This cover closes a tabletop robot's back over its controller. Datum: midway between the hip roll axes, mm, y backward, z up.

- Four posts with M2.5 threads end at y 29.7, at x ±37, z 37 and 63.
- The chest cover meets it at y -3: 92 wide, top at z 87.
- Shoulder plates, with their screw heads, stand out through the sides to x 46.3, up to y 16.5, z 29.5 to 70.5.
- Outside them, from x 48, the shoulder brackets turn about y 0, z 58.5, within a radius of 25.2.
- The 25 mm neck turns at y -3.
- Plugs reach y 39.6; their 1.6 leads turn back over them at radius 5.
- Leg leads come up at z 12.5, within x ±36 and y 32. Arm leads enter each side at y 31, z 56.
- The hip servos, with their screw heads, stand up through the floor to z 29, within x ±36.5 and y 19.3. The battery's plug hangs through it at y 23.2 to 31.3, and is drawn downward.
- It carries a rocker switch (cut-out 13.5 x 8.5, panel 0.8 to 2, standing 3.7 proud), an M8 charge socket with 7.3 flats, an M6 jack with a 4.5 neck, and a 20 speaker.

The robot falls and rolls on it, with 27 N. 600 a year.

The leads set the depth: 39.6 + 5 + 0.8 = 45.4 mm. With a 1.8 mm wall the back stands at 47.5, which leaves 0.3 mm inside.

Nothing may stick out of a back that the robot rolls on, so the switch lies in a recess 4.7 mm deep and the sockets in recesses of 3.7. Rocker and jack end up 1 mm below the surface. The switch's floor is thinned to 1.4 mm to suit its snaps. Flats in the charge socket's hole stop it from turning.

Injection-moulded ABS gives all this in one piece. Side windows, arm notches and neck opening all start at the parting edge, so a plain two-part mould can form them. The floor at z 12.5 is open over 75 mm for leads, hip servos and the battery's plug.

Four wells reach in to the posts, each with a 1.8 mm floor under the screw head. A shallow ring seats the speaker behind five slots.

CAD program (CadQuery, mm):

```python
"""Back shell."""

import math
import cadquery as cq

NECK_Y, NECK_Z = -3, 73.5  # the neck's axis, and the height from which its opening is cut
RIGHT, LEFT = -1, 1
SERVO_FACE = 16.5  # middle to either face of the servos in the robot's frame
SHEET = 1.21  # stock gauge for 1.2
M25_CLEAR = 2.9
FRAME_Y = SERVO_FACE + SHEET  # outer face of the frame's front and back plates; the posts stand on the back one
SIDE_NUTS = [(37, 37), (37, 63)]
POST_L = 12
WALL, BOSS_WALL, DRAFT, SEAM = 1.8, 1.4, 1, 0.1
SHIELD_W, SHIELD_TOP, SHIELD_BOTTOM, SHIELD_TOP_R, SHIELD_BOTTOM_R = 92, 87, -6, 13, 40
BACK_DEPTH, BACK_RIM, BACK_FLOOR_R = 47.5, 8, 3
WAIST_Z = 12.5  # the shells end at the waist
WAIST_OPENING = (75, 33)
WINDOW_Y, WINDOW_FROM, WINDOW_TO = 17.2, 27.5, 71
ARM_NOTCH = (33.5, 52, 59)  # depth, from and to; its end lies outside the shoulder bracket's sweep
COLLAR_MID = [(0, 79.5), (12, 79.7), (22, 81), (28.5, 84.5), (31, 93)]
COLLAR_BACK = [(0, 77.5), (12, 78), (22, 79.7), (29.5, 83.5), (32.5, 93)]
NECK_HOLE, NECK_HOLE_TOP = 26.4, 80
WELL_D = 5.8
SWITCH_AT, SWITCH_CUT = (0, 49), (13.6, 8.5)  # rocker cut-out 13.5 x 8.5, 0.1 longer for this wall
RECESS, RECESS_R, RECESS_DEPTH, RECESS_SLOPE = (24, 14), 3, 4.7, 10  # the rocker lies 1 below the back, on which the robot falls and rolls
SWITCH_Y = BACK_DEPTH - RECESS_DEPTH
CHARGE_AT, CHARGE_HOLE, CHARGE_FLATS, SERIAL_AT, SERIAL_HOLE = (-23, 67.5), 8.2, 7.45, (23, 67.5), 6.2  # the flats key the charge socket
SOCKET_RECESS, SOCKET_DEPTH = 15.2, 3.7  # the jack lies 1 below the back too, with room for an 8 mm socket wrench on its nut
SOCKET_Y = BACK_DEPTH - SOCKET_DEPTH
SPEAKER_AT, SPEAKER_SEAT = (0, 28), 1
GRILLE = [(-6, 8), (-3, 13), (0, 14), (3, 13), (6, 8)]  # height and length of each slot
GRILLE_SLOT = 1.5
SPEAKER_D = 20  # outside diameter


def both_sides(points):
    return [(s * x, y) for x, y in points for s in (RIGHT, LEFT)]


def across(y, at=(0, 0)):
    """The workplane at y with the shell's x and z, centred on a place; it looks forward."""
    return cq.Workplane("XZ", origin=(at[0], y, at[1]))


def drafted(x, z, wide, high, y0, y1):
    """A rectangular core, drawn backward from y0 to y1 and narrowing on the way."""
    return cq.Workplane("ZX", origin=(x, y0, z)).rect(high, wide).extrude(y1 - y0, taper=DRAFT)


def pin(x, z, y0, y1, d, angle=DRAFT):
    """A round core or boss along y: d across at y0, and wider toward y1 by the angle."""
    long = abs(y1 - y0)
    return cq.Workplane(obj=cq.Solid.makeCone(
        d / 2, d / 2 + long * math.tan(math.radians(angle)), long,
        cq.Vector(x, y0, z), cq.Vector(0, math.copysign(1, y1 - y0), 0)))


def collar(half_line, inset, y):
    """Section of the scoop round the neck, sunk by inset."""
    line = [cq.Vector(x, y, z) for x, z in [(-x, z) for x, z in half_line[:0:-1]] + half_line]
    ways = [((p - a).normalized() + (b - p).normalized()).normalized() for a, p, b in zip(line, line[1:], line[2:])]
    ways = [(line[1] - line[0]).normalized(), *ways, (line[-1] - line[-2]).normalized()]
    line = [p + cq.Vector(w.z, 0, -w.x) * inset for p, w in zip(line, ways)]
    return cq.Wire.assembleEdges([
        cq.Edge.makeSpline(line, parameters=list(range(len(line)))),
        cq.Edge.makeLine(line[-1], line[0]),
    ])


def switch_recess(inset):
    """The hollow in which the main switch lies, or with inset the room that its wall takes; its floor is as thin as the switch's snaps ask."""
    mouth = (
        cq.Sketch()
        .rect(RECESS[0] + 2 * inset, RECESS[1] + 2 * inset)
        .vertices()
        .fillet(RECESS_R + inset)
        .reset()
    )
    floor = SWITCH_Y - min(inset, BOSS_WALL)
    return (
        across(BACK_DEPTH + 1, SWITCH_AT)
        .placeSketch(mouth)
        .extrude(BACK_DEPTH + 1 - floor, taper=RECESS_SLOPE)
        .faces("<Y")
        .edges()
        .fillet(0.5 + inset)
    )


def socket_recess(at, inset):
    """The hollow in which a socket lies, or with inset the room that its wall takes."""
    return (
        pin(*at, BACK_DEPTH + 1, SOCKET_Y - inset, SOCKET_RECESS + 2 * inset, -RECESS_SLOPE)
        .faces("<Y")
        .edges()
        .fillet(0.5 + inset)
    )


def trunk_skin(inset=0):
    """The outer body of the back, or with inset the room in it; it starts 1 beyond the parting."""
    shield = (
        cq.Sketch()
        .rect(SHIELD_TOP - SHIELD_BOTTOM - 2 * inset, SHIELD_W - 2 * inset)
        .vertices("<X")
        .fillet(SHIELD_BOTTOM_R - inset)
        .reset()
        .vertices(">X")
        .fillet(SHIELD_TOP_R - inset)
        .reset()
    )
    start = NECK_Y - 1
    slope = math.radians(DRAFT)
    waist = cq.Plane((0, NECK_Y, WAIST_Z + inset), (1, 0, 0), (0, -math.sin(slope), math.cos(slope)))
    below = cq.Workplane(waist).rect(2 * SHIELD_W, 4 * BACK_DEPTH).extrude(-SHIELD_W)
    scoop = cq.Solid.makeLoft(
        [collar(COLLAR_MID, inset, NECK_Y - 2), collar(COLLAR_BACK, inset, BACK_DEPTH + 1)], True)
    return (
        cq.Workplane("ZX", origin=(0, start, (SHIELD_TOP + SHIELD_BOTTOM) / 2))
        .placeSketch(shield)
        .extrude(BACK_DEPTH - inset - start, taper=DRAFT)
        .faces(">Y")
        .edges()
        .fillet(BACK_RIM - inset)
        .cut(below)
        .faces("<Z")
        .edges("not <Y")
        .fillet(BACK_FLOOR_R - inset)
        .cut(switch_recess(inset))
        .cut(socket_recess(CHARGE_AT, inset))
        .cut(socket_recess(SERIAL_AT, inset))
        .cut(cq.Workplane(obj=scoop))
    )


def trunk_openings():
    """Windows and holes that the core's steel keeps open in the back."""
    start, inside, outside = NECK_Y - 2, BACK_DEPTH - WALL - 0.5, BACK_DEPTH + 0.5
    depth, low, high = ARM_NOTCH
    openings = (
        cq.Workplane("XY", origin=(0, NECK_Y, NECK_Z))
        .circle(NECK_HOLE / 2)
        .extrude(NECK_HOLE_TOP - NECK_Z)
    )
    for s in (RIGHT, LEFT):
        x = s * SHIELD_W / 2
        openings = openings.union(
            drafted(x, (WINDOW_FROM + WINDOW_TO) / 2, 4 * WALL, WINDOW_TO - WINDOW_FROM, start, WINDOW_Y)
        ).union(drafted(x, (low + high) / 2, 3.5 * WALL, high - low, start, depth))
    charge = cq.Sketch().circle(CHARGE_HOLE / 2).rect(2 * CHARGE_HOLE, CHARGE_FLATS, mode="i")
    openings = (
        openings
        .union(drafted(0, WAIST_Z, WAIST_OPENING[0], 4 * WALL, start, WAIST_OPENING[1]))
        .union(across(SWITCH_Y + 0.5, SWITCH_AT).rect(*SWITCH_CUT).extrude(BOSS_WALL + 1))
        .union(across(SOCKET_Y + 0.5, CHARGE_AT).placeSketch(charge).extrude(WALL + 1))
        .union(across(SOCKET_Y + 0.5, SERIAL_AT).circle(SERIAL_HOLE / 2).extrude(WALL + 1))
    )
    for rise, long in GRILLE:
        slot = across(inside, (SPEAKER_AT[0], SPEAKER_AT[1] + rise)).slot2D(long, GRILLE_SLOT)
        openings = openings.union(slot.extrude(inside - outside))
    return openings


def trunk_bosses():
    """What stands inside the back, rooted halfway into its wall."""
    seat = BACK_DEPTH - WALL - SPEAKER_SEAT
    outer = SPEAKER_D / 2 + BOSS_WALL
    bosses = (
        across(BACK_DEPTH, SPEAKER_AT)
        .circle(outer)
        .circle(SPEAKER_D / 2 - BOSS_WALL)
        .extrude(BACK_DEPTH - seat)
        .union(across(seat, SPEAKER_AT).circle(outer).circle(SPEAKER_D / 2 + 0.15).extrude(SPEAKER_SEAT))
    )
    for x, z in both_sides(SIDE_NUTS):
        bosses = bosses.union(pin(x, z, FRAME_Y + POST_L, BACK_DEPTH, WELL_D + 2 * BOSS_WALL))
    return bosses.intersect(trunk_skin(WALL / 2))


def wells(places, face, out, d, clear):
    """Screw wells from the back: a floor one wall thick on the face at y, with its hole."""
    sunk = cq.Workplane("XY")
    for x, z in places:
        sunk = sunk.add(pin(x, z, face + WALL, out, d).union(pin(x, z, face, face + WALL, clear)))
    return sunk.combine()


def back_wells():
    return wells(both_sides(SIDE_NUTS), FRAME_Y + POST_L, BACK_DEPTH + 1, WELL_D, M25_CLEAR)


def trunk_shell():
    beyond = across(NECK_Y + SEAM).rect(4 * SHIELD_W, 4 * SHIELD_W).extrude(BACK_DEPTH)
    return (
        trunk_skin()
        .cut(trunk_skin(WALL))
        .cut(trunk_openings())
        .union(trunk_bosses())
        .cut(beyond)
    )


result = trunk_shell().cut(back_wells())
```
